Behind an air cylinder's piston, one piece must close in the magnet and wear ring and meet the rear bumper. Datum: its contact face on the piston's 13.8 mm hub; rearward is positive.

- The wear ring is 22 mm inside, 8 mm wide and centred at -2.1 mm. Its rear edge needs a seat here.
- A 6.97 mm shank passes through from the front to 3.0 mm. Its M7 stud runs on into the rear rod.
- The rear rod, 9.98 mm in diameter, bears at 3.5 mm with 3.6 kN and must be centred. Its end is tapped and chamfered, so it bears only between 7.6 and 9.34 mm in diameter.
- The rear bumper, a ring 13.5 mm inside and 21 mm outside, is struck by the rear face at 6 mm. Blows reach 1.5 kN.
- The bore is 25 mm. Only the wear ring may touch it, and that ring has 0.075 mm of radial play.
- The magnet is a ring 14 mm inside, 21.5 mm outside and 4 mm thick, on the hub between -4.2 and 0 mm. The magnet's field must reach outside.
- 10,000 a year.

The piece is in the clamp path and beside the magnet, so it needs strength without magnetism. In 6061-T6, 3,600 N over 23 mm² of rod seat gives 157 MPa.

It is a stepped disc turned from bar. The 24.6 mm land, the rod socket and the reamed 7 mm hole are cut in one chucking, which keeps the rod in line. The socket is 10 mm wide and 2.5 mm deep, leaving 3.5 mm of aluminium under the rod.

The front step is 21.93 mm in diameter and 2 mm long. It carries the wear ring's rear edge, and the land behind it holds the ring in place. The land clears the bore by 0.2 mm, more than the ring's 0.075 mm of play. It is also wider than the bumper, so the whole bumper face is met.

The part in FreeCAD (millimetres):

```python
"""Magnet holder. Origin on the face that bears on the piston's hub. It shuts in the magnet and the wear ring."""

import FreeCAD as App
import Part
from FreeCAD import Vector

ROD_D = 10
EDGE, LEAD_IN = 0.5, 0.3  # chamfers on outer edges and on fits
SHANK_D = 7
PISTON_D = 24.6
HOLDER_L = 6
HOLDER_SOCKET = 2.5
MAGNET_T = 4
MAGNET_PLAY = 0.2
WEAR_W = 8
WEAR_SEAT_D, WEAR_PLAY = 21.93, 0.2
HUB_L = MAGNET_T + MAGNET_PLAY
WEAR_SEAT_L = (WEAR_W + WEAR_PLAY - HUB_L) / 2


def rims(part, *places):
    """The round edges about the axis at each (diameter, z)."""
    return [edge for edge in part.Edges if isinstance(edge.Curve, Part.Circle) for d, z in places
            if abs(2 * edge.Curve.Radius - d) < 1e-3 and (edge.Curve.Center - Vector(0, 0, z)).Length < 1e-3]


holder = Part.makeCylinder(WEAR_SEAT_D / 2, WEAR_SEAT_L)
holder = holder.fuse(Part.makeCylinder(PISTON_D / 2, HOLDER_L - WEAR_SEAT_L, Vector(0, 0, WEAR_SEAT_L)))
holder = holder.cut(Part.makeCylinder(SHANK_D / 2, HOLDER_L))
holder = holder.cut(Part.makeCylinder(ROD_D / 2, HOLDER_SOCKET, Vector(0, 0, HOLDER_L - HOLDER_SOCKET)))
holder = holder.removeSplitter()
holder = holder.makeChamfer(EDGE, rims(holder, (PISTON_D, HOLDER_L)))
holder = holder.makeChamfer(LEAD_IN, rims(holder, (WEAR_SEAT_D, 0), (SHANK_D, 0), (ROD_D, HOLDER_L)))

result = holder
Part.show(result)
```
